Under the tank of a spraying drone, a small pump has to hang from two rails. Design the support between them. The origin is the tank's outlet; x runs across the rails.

- Rails: 16 mm tubes along y, at x = ±116. Clamps on them offer flat tops at y = −15 and y = 55, each with four M3 bolts on a 22 mm square.
- Pump: 0.45 kg, hung below on four M3 bolts at x = −82 and −22, y = ±20.
- A hose tee, also below, has one M3 bolt at (61, 31).
- The outlet's cap, 22 mm across, passes down through the support at the origin.
- Free room: 300 mm in x, and y from −130 to 130.
- Leaks of pesticide, pump vibration.
- 200 a year.

The load is small: 0.45 kg is 4.4 N, spread over sixteen bolts in four clamps. What matters is that the holes are in the right places and that the material ignores leaks. A flat sheet does both, so I rout it from 2 mm phenolic laminate, with every hole cut in one setting.

The tray is 262 × 100 mm, centred on the clamps at y = 20. That is just enough to cover their bolt squares, with 2.3 mm of laminate outside the outermost holes.

The tank's outlet needs a way through. A notch 26 mm wide runs in from the −y edge and ends in a half circle round the origin, which leaves 2 mm on each side of the 22 mm cap. At its side, 7 mm of sheet remains to the nearest pump holes. The outer corners are rounded to 3 mm. All bolt holes are 3.4 mm, so the clamps can settle on the rails before they are tightened.

The part in build123d (millimetres):

```python
"""Tray."""

from build123d import *

PANEL_T = 2
M3_CLEAR = 3.4
TRAY_RAIL_X = 116
SADDLE = 30
SADDLE_PITCH = 22
TRAY, TRAY_Y, TRAY_NOTCH = (262, 100), 20, 26
BOOM_X = 72
PUMP_AT = (-52, 0)
PUMP_FEET = (60, 40)
HOSE_TEE_LUG = (-11, 11)
CORNERS = [(1, 1), (-1, 1), (-1, -1), (1, -1)]
CUT = Mode.SUBTRACT


def square(x, y):
    return [(sx * x, sy * y) for sx, sy in CORNERS]


def grid(pitches):
    return square(pitches[0] / 2, pitches[1] / 2)


TRAY_SADDLES = [(x, TRAY_Y + y) for x, y in square(TRAY_RAIL_X, (TRAY[1] - SADDLE) / 2)]
SADDLE_BOLTS = grid((SADDLE_PITCH, SADDLE_PITCH))
PUMP_BOLTS = [(PUMP_AT[0] + x, PUMP_AT[1] + y) for x, y in grid(PUMP_FEET)]
HOSE_TEE_BOLT = (BOOM_X + HOSE_TEE_LUG[0], TRAY_Y + HOSE_TEE_LUG[1])

with BuildPart() as tray:
    with BuildSketch() as outline:
        with Locations((0, TRAY_Y)):
            Rectangle(*TRAY)
        with Locations((0, -TRAY[1] / 2)):
            SlotCenterToCenter(TRAY[1], TRAY_NOTCH, rotation=90, mode=CUT)
        fillet(outline.vertices().filter_by(lambda corner: abs(corner.Y) > 1), 3)
        with Locations(*[(x + u, y + v) for x, y in TRAY_SADDLES for u, v in SADDLE_BOLTS], *PUMP_BOLTS, HOSE_TEE_BOLT):
            Circle(M3_CLEAR / 2, mode=CUT)
    extrude(amount=PANEL_T)

result = tray.part
```
